Job: hold a plug-in card's front panel to its circuit board at two places 88.9 mm apart, as one piece that stays in line while its screws are still loose.

Take the board's top face and the midpoint between the two board screws as datum. M2.5 board screws stand at x ±44.45 mm. M2.5 panel screws run parallel to the board at x ±49.65 mm, 3.55 mm above it. All four take nuts 5 mm across flats that only the holder can keep from turning. The board's edge lies 3.57 mm and the panel's back 6.07 mm in front of the board screws. The board's side ends at x +50 mm, and a connector's fixings stand beyond x -53.5 mm.

Between x -29 and +28 mm, switches and lamps stand on the board, and the lamps overhang its edge to within 1 mm of the panel. Below the board's top there are 3.9 mm to the panel's lower edge.

The panel screw at x +49.65 mm may carry 90 N. The panel is aluminium, 20 x 2.5 mm. We build 1,000 cards a year.

Each place gets a block 7.4 mm high with a recess for the board nut and a slot, 5.2 mm wide, for the panel nut. A loose block could swing about its one board screw, so a bar joins the two.

Above the board the lamps and switches are in the way. The bar therefore hangs below the level of the board's top, in the 2.5 mm gap between board edge and panel. It is 2.2 mm deep, which leaves 0.3 mm to the board, and 3.6 mm high, which ends 0.3 mm inside the panel's edge. It runs on under both blocks, 106.9 mm in all.

The bar only aligns. The panel is (20 x 2.5³ x 70) / (3.6 x 2.2³ x 10) = 57 times stiffer, so it takes the 90 x 5.2 = 468 N mm by which a pull twists a block.

PBT-GF30 V0 is moulded with the parting at the seat on the board. One slide forms both front faces and both panel screw holes.

The model, in CadQuery:

```python
"""Long holder."""

from math import cos, radians, tan
import cadquery as cq

BOARD_D = 160
BOARD_T = 1.6
UNDER = 2.3  # solder side above the panel's edge
TOP = UNDER + BOARD_T
M25 = 2.7
FIX_Y = BOARD_D - 3.57
FIX_SPAN = 88.9
BACK = BOARD_D + 2.5
SCREW_Z = 7.45
REACH, HOLDER_IN, HOLDER_OUT, HOLDER_H = 5.2, -4, 9, 7.4
FACE, LOBE, REAR, NUT_Y, NUT_Z, NUT_SLOT, NUT_ROOF = BACK - FIX_Y, -3.4, -0.6, 1.8, 5.5, 5.2, 6.5
BAR_W, BAR_T, DRAFT = 2.2, 3.6, 1  # depth of the bar
SHUT_OFF = 4  # lean of the rear wall, where the nut slot's core meets the cavity


def facing(y, z=0):
    """Sketch plane parallel to the panel; it extrudes toward the backplane."""
    return cq.Workplane("XZ", origin=(0, y, z))


def holder_cores():
    """What is hollowed from below: the panel nut's slot, the board screw's hole and a pocket against sinks."""
    slot = (
        cq.Workplane("YZ", origin=(REACH, 0, 0))
        .polyline([(REAR, 0), (NUT_Y, 0), (NUT_Y, NUT_ROOF), (REAR + NUT_ROOF * tan(radians(SHUT_OFF)), NUT_ROOF)])
        .close()
        .extrude(NUT_SLOT / 2, both=True)
    )
    hole = cq.Workplane("XY").circle(M25 / 2).extrude(NUT_Z)
    pocket = cq.Workplane("XY").center(0.8, 2.9).slot2D(3.4, 1.4).extrude(NUT_Z - 1, taper=DRAFT)
    return slot.union(hole).union(pocket)


def holder_pin():
    """The panel screw's hole."""
    return facing(FACE, SCREW_Z - TOP).center(REACH, 0).circle(M25 / 2).extrude(FACE - NUT_Y)


def holder_block():
    # side view: leaning rear wall, upright face against the panel
    side = (
        cq.Workplane("YZ")
        .polyline([(REAR, 0), (FACE, 0), (FACE, HOLDER_H), (REAR + HOLDER_H * tan(radians(SHUT_OFF)), HOLDER_H)])
        .close()
        .extrude(2 * HOLDER_OUT, both=True)
    )
    body = (
        cq.Workplane("XY")
        .polyline([
            (HOLDER_IN, LOBE),
            (HOLDER_OUT, LOBE),
            (HOLDER_OUT, FACE + 0.6),
            (3.5, FACE + 0.6),
            (HOLDER_IN, FACE - 2.6),
        ])
        .close()
        .extrude(HOLDER_H, taper=DRAFT)
        .intersect(side)
    )
    # rounded lobe around the board screw
    lobe = (
        cq.Workplane("XY")
        .polyline([(HOLDER_IN, LOBE), (NUT_SLOT / 2, LOBE), (NUT_SLOT / 2, NUT_Y), (HOLDER_IN, NUT_Y)])
        .close()
        .extrude(HOLDER_H, taper=DRAFT)
        .faces("<Y")
        .edges("not |X")
        .fillet(1.5)
    )
    holder = body.union(lobe).faces(">Z").edges(">X").chamfer(0.9)

    # recess of the board nut, open to the rear
    corner = NUT_SLOT / 2 / cos(radians(30))
    recess = (
        cq.Workplane("XY", origin=(0, 0, NUT_Z))
        .polyline([
            (-NUT_SLOT / 2, LOBE),
            (NUT_SLOT / 2, LOBE),
            (NUT_SLOT / 2, corner / 2),
            (0, corner),
            (-NUT_SLOT / 2, corner / 2),
        ])
        .close()
        .extrude(HOLDER_H)
    )
    passage = (
        cq.Workplane("XY", origin=(0, LOBE, NUT_Z))
        .box(REACH, NUT_Y - LOBE, HOLDER_H - NUT_Z, centered=False)
    )
    return holder.cut(recess).cut(passage).cut(holder_cores()).cut(holder_pin())


bar = (
    cq.Workplane("XY")
    .center(0, FACE - BAR_W / 2)
    .rect(FIX_SPAN + 2 * HOLDER_OUT, BAR_W)
    .extrude(-BAR_T, taper=DRAFT)
)

result = holder_block().translate((FIX_SPAN / 2, 0, 0)).mirror("YZ", union=True).union(bar)
```
